- Holds a bulkhead union through which weld studs drop from an upright pipe into a hose.
- Mounted on a plate that moves up and down: 66 wide, 12 thick. Datum: the middle of its front face at the top edge.
- Union axis: upright, 14 to the right and 63 ahead. Its seat is 25 above the top edge.
- Union: M18 thread, 24 mm hexagon above, 24 mm nut below. The hose needs free room underneath.
- A hose chain 55 wide is anchored in the middle of the plate's face and rises past its top, reaching 40 ahead. Its anchor is 62 wide.
- Load: pipe, union and sensor, about 0.3 kg, and the tug of a light hose, with strokes at 300 mm/s.
- Wetting spray and dust. 30 a year.

The chain's anchor fills nearly the whole width of the plate's face, so I fasten to the plate's right-hand edge instead. An L of 3 mm sheet does it with one bend: a flank that runs forward beside the chain, and a flange on top for the union.

The flange reaches 19 either way from the union's axis to front and back, 5 more than the corners of a 24 mm nut. Its rear edge is then 44 ahead of the plate, 4 clear of the chain. That is why the flange stops there while the flank runs on to the back.

The hole is 18.5 for the M18 thread. Two M5 screws, 40 apart, go into the 12 mm edge of the plate. The flank's two unused corners are cut off at a slant.

Stainless sheet needs no paint against the wetting spray. The blank is laser-cut, folded and tumbled.

The part in build123d (millimetres):

```python
"""Pipe bracket. The origin is on the union's axis, at its seat on top of the flange: 14 to the right of the brief's datum, 63 ahead and 25 above. x looks to the right, y to the back, z up."""

from collections import namedtuple
from functools import cache
from build123d import *

CARRIAGE_X = -130
SHEET = 2
BRACKET_T = 3
Guide = namedtuple("Guide", "width height waist screw hole head sink total gap block length steel along across depth kg_m grams")
GUIDE_20 = Guide(20, 17.5, 14.6, 5, 6, 9.5, 8.5, 30, 4.6, 44, 77.5, 50.5, 36, 32, 6, 2.21, 300)
GUIDE_15 = Guide(15, 15, 11, 4, 4.5, 7.5, 5.3, 28, 4.3, 34, 61.4, 39.4, 26, 26, 5, 1.45, 180)
BEAM_FRONT = 470
CARRIAGE_PLATE = (330, 20, 500)
CARRIAGE_Y, CARRIAGE_Z = BEAM_FRONT - GUIDE_20.total - CARRIAGE_PLATE[1], 1255
Z_SPACER_T = 22
Z_PLATE = (280, 15, 390)
Z_PLATE_BACK = -GUIDE_15.total - Z_SPACER_T
Z_PLATE_FACE = Z_PLATE_BACK - Z_PLATE[1]
HEAD_PLATE = (66, 12, Z_PLATE[2])
HEAD_PLATE_BACK = Z_PLATE_FACE - GUIDE_15.total
HEAD_PLATE_FACE = HEAD_PLATE_BACK - HEAD_PLATE[1]
PIPE_AT = (14, -168, 520)
DOWN = (0, 0, -1)
RIGHT = (1, 0, 0)
CUT = Mode.SUBTRACT
ON_FLOOR = (Align.CENTER, Align.CENTER, Align.MIN)
CLEARANCE = {3: 3.4, 4: 4.5, 5: 5.5, 6: 6.6, 8: 9, 10: 11}
COUNTERBORE = {3: 6.5, 4: 7.5, 5: 9.5, 6: 11, 8: 14, 10: 17.5}
Screws = namedtuple("Screws", "kind d length places")


def facing(way, point):
    return Location(Plane(origin=point, z_dir=way))


def screws(kind, d, length, way, points):
    """A pattern of screws whose heads bear at the points and look along way."""
    return Screws(kind, d, length, [facing(way, p) for p in points])


def repeated(pattern, frames):
    return pattern._replace(places=[frame * place for frame in frames for place in pattern.places])


def side_view(y):
    """Sketch plane with x to the right and z up; it is extruded toward the front."""
    return Plane.XZ.offset(-y)


def end_view(x):
    """Sketch plane with y to the right and z up; it is extruded along x."""
    return Plane.YZ.offset(x)


def rods(d, length, way, points, mode=Mode.ADD):
    with Locations(*[facing(way, p) for p in points]):
        Cylinder(d / 2, length, align=ON_FLOOR, mode=mode)


def prism(plane, outline, depth, mode=Mode.ADD, r=0):
    with BuildSketch(plane) as profile:
        Polygon(*(outline if area_of(outline) > 0 else outline[::-1]), align=None)
        if r:
            fillet(profile.vertices(), r)
    extrude(profile.sketch, amount=depth, dir=plane.z_dir, mode=mode)


def area_of(outline):
    return sum(a[0] * b[1] - b[0] * a[1] for a, b in zip(outline, [*outline[1:], outline[0]])) / 2


def folded(plane, line, length, t=SHEET):
    """Sheet along a line, bent to an inside radius of one thickness; the metal lies left of the line."""
    points = [Vector(*p) for p in line]
    lefts = [Vector(a.Y - b.Y, b.X - a.X).normalized() for a, b in zip(points, points[1:])]
    mitres = [lefts[0], *[(a + b) / (1 + a.dot(b)) for a, b in zip(lefts, lefts[1:])], lefts[-1]]
    others = [p + m * t for p, m in zip(points, mitres)]
    outline = [(p.X, p.Y) for p in points + others[::-1]]
    with BuildSketch() as section:
        Polygon(*outline, align=None)
        for p, q, a, b in zip(points[1:], others[1:], lefts, lefts[1:]):
            inner, outer = (q, p) if a.cross(b).Z > 0 else (p, q)
            fillet(section.vertices().sort_by_distance(inner)[0], t)
            fillet(section.vertices().sort_by_distance(outer)[0], 2 * t)
    extrude(plane * section.sketch, amount=length, dir=plane.z_dir)


def places_on(part, pattern, at):
    """The screws of a pattern that reach a piece which stands at `at`, in the piece's own coordinates."""
    box = part.part.bounding_box()
    near = lambda p: all(lo - 0.5 <= v <= hi + 0.5 for v, lo, hi in zip(p, box.min, box.max))
    local = [at.inverse() * place for place in pattern.places]
    return [p for p in local if any(near(p.position - p.z_axis.direction * k) for k in range(pattern.length + 1))]


def drill(part, *patterns, at=Location(), sink=0, beyond=0, size=None):
    """Clearance holes, ISO 273 medium unless a size is given, with countersinks for countersunk screws, or counterbores `sink` deep."""
    for pattern in patterns:
        d, places = pattern.d, places_on(part, pattern, at)
        with Locations(*[p * Pos(0, 0, -pattern.length - beyond) for p in places]):
            Cylinder((size or CLEARANCE[d]) / 2, pattern.length + beyond, align=ON_FLOOR, mode=CUT)
        if pattern.kind == "sunk":
            with Locations(*[p * Pos(0, 0, -0.62 * d) for p in places]):
                Cone(d / 2, 1.12 * d, 0.62 * d, align=ON_FLOOR, mode=CUT)
        if sink:
            with Locations(*places):
                Cylinder(COUNTERBORE[d] / 2, sink, align=ON_FLOOR, mode=CUT)


CARRIAGE = Pos(CARRIAGE_X, CARRIAGE_Y, CARRIAGE_Z)
HEAD_PLATE_AT = CARRIAGE * Pos(0, HEAD_PLATE_FACE, 0)
BULKHEAD = CARRIAGE * Pos(*PIPE_AT)
PIPE_BRACKET_SCREWS = repeated(screws("button", 5, 12, RIGHT, [(HEAD_PLATE[0] / 2 + BRACKET_T, HEAD_PLATE[1] / 2, z) for z in (400, 440)]), [HEAD_PLATE_AT])
BULKHEAD_D = 18


@cache
def make_pipe_bracket():
    side, front, plate = HEAD_PLATE[0] / 2 - PIPE_AT[0], -19, HEAD_PLATE_FACE - PIPE_AT[1]
    back, foot = plate + HEAD_PLATE[1], 388 - PIPE_AT[2]
    with BuildPart() as bracket:
        folded(side_view(back), [(side + BRACKET_T, foot), (side + BRACKET_T, 0), (front, 0)], back - front, BRACKET_T)
        prism(end_view(front), [(front, foot), (plate - 25, foot), (front, -45)], 2 * side + BRACKET_T, CUT)
        prism(end_view(front), [(-front, 0), (-front, -12), (back, -60), (back, 0)], 2 * side + BRACKET_T, CUT)
        rods(BULKHEAD_D + 0.5, BRACKET_T, DOWN, [(0, 0, 0)], CUT)
        drill(bracket, PIPE_BRACKET_SCREWS, at=BULKHEAD)
    return bracket.part


result = make_pipe_bracket()
```
